The shell is the body of a bass drum. Two heads stretch over its ends, and every fitting is fixed to it.

- Outside diameter 555.6 ±1 mm, depth 355.6 ±0.8 mm.
- Each head's film must touch a smooth, narrow edge. The heads press the ends together with up to 9 kN.
- A glued ring, 50 mm deep, will stiffen each end from inside.
- Mass at most 2.3 kg. Damp halls; black outside.
- Holes, from mid-depth, with angles from the player's right rising over the top:
  - 8 mm, every 36° from 0°, 38 mm to each side.
  - 9 mm at 54°.
  - At 90°: 12 mm, with 5.5 mm holes 22 mm to each side.
  - At -18.5°, 5 mm forward, and mirrored: a 5.5 mm hole above a 12 mm one, 25 mm apart on a line skewed 22° from the circumference, the lower one further forward.
- 3,000 a year.

Mass settles the wall. At about 0.55 kg/dm³, 6 mm of mahogany and poplar weighs 2.0 kg, and 7 mm would weigh nearly 2.4. Strength is no issue: 9 kN over the 9,880 mm² left at a row of lug holes is 0.9 MPa. The glued rings supply the stiffness at the ends.

Three plies are laminated in a mould with their butt seams staggered, so no seam goes through the wall. The edges are routed after the rings are in, which lets one cut true both.

Each edge has a 4 mm round outside, where the film bends over it, then a 1 mm flat crest, then a 45° bevel that falls away inside. The crest lies wholly on the shell, so the film never rests on a glue line.

All 28 holes are drilled in an indexing jig. Black lacquer goes on last, so there is none under the glue.

CAD program (CadQuery, mm):

```python
"""Shell, built with its axis along z from mid-depth: the front faces +z, the top -x and the player's right -y."""

import cadquery as cq

SHELL_R = 277.8
SHELL_DEPTH = 355.6
SHELL_WALL = 6  # three plies laminated in a mould, their butt seams staggered
EDGE_R, CREST = 4, 1  # bearing edge: round outside, a faced crest on the shell alone, 45 degrees inside
BORE_R = SHELL_R - SHELL_WALL
CREST_R = SHELL_R - EDGE_R - CREST  # where the bevel starts
STATIONS = 10
BOSS_X = 38
BOSS_HOLE = 8
BRACKET_X, BRACKET_AT, BRACKET_SKEW = 5, -18.5, 22
BOLT_Y = 12.5
JAM_HOLE = 12  # in the shell, for the nut that locks the stud to the bracket
CUP_HOLE = 5.5
ARM_HOLE = 12
SOCKET_BOLT_X = 22
BADGE_AT = 54
VENT_HOLE = 9
ANGLES = [360 / STATIONS * i for i in range(STATIONS)]


def turn(axis, angle):
    """A turn about an axis through the origin."""
    return cq.Location((0, 0, 0), axis, angle)


def on_drum(angle, radius=SHELL_R, x=0):
    """A place on the drum while its axis is still x, before the turn to z: z points outward, angle rises from the player's right."""
    return turn((1, 0, 0), 90 - angle) * cq.Location((x, 0, radius))


BRACKETS = [
    on_drum(BRACKET_AT, x=BRACKET_X) * turn((0, 0, 1), BRACKET_SKEW),
    on_drum(180 - BRACKET_AT, x=BRACKET_X) * turn((0, 0, 1), 180 - BRACKET_SKEW),
]
SOCKET = on_drum(90)


def shell_holes():
    """Place and diameter of every hole in the shell."""
    holes = [(on_drum(a, x=x), BOSS_HOLE) for a in ANGLES for x in (-BOSS_X, BOSS_X)]
    holes += [(b * cq.Location((0, y, 0)), d) for b in BRACKETS for y, d in ((BOLT_Y, CUP_HOLE), (-BOLT_Y, JAM_HOLE))]
    holes += [(SOCKET * cq.Location((x, 0, 0)), CUP_HOLE) for x in (-SOCKET_BOLT_X, SOCKET_BOLT_X)]
    return holes + [(SOCKET, ARM_HOLE), (on_drum(BADGE_AT), VENT_HOLE)]


shell = (
    cq.Workplane("XY", origin=(0, 0, -SHELL_DEPTH / 2))
    .circle(SHELL_R)
    .circle(BORE_R)
    .extrude(SHELL_DEPTH)
    .edges("%CIRCLE")
    .edges(cq.selectors.RadiusNthSelector(0))
    .chamfer(CREST_R - BORE_R)
    .edges("%CIRCLE")
    .edges(cq.selectors.RadiusNthSelector(-1))
    .fillet(EDGE_R)
)
for place, d in shell_holes():
    plane = cq.Plane(turn((0, 1, 0), -90) * place)
    shell = shell.cut(cq.Workplane(plane).cylinder(3 * SHELL_WALL, d / 2))

result = shell
```
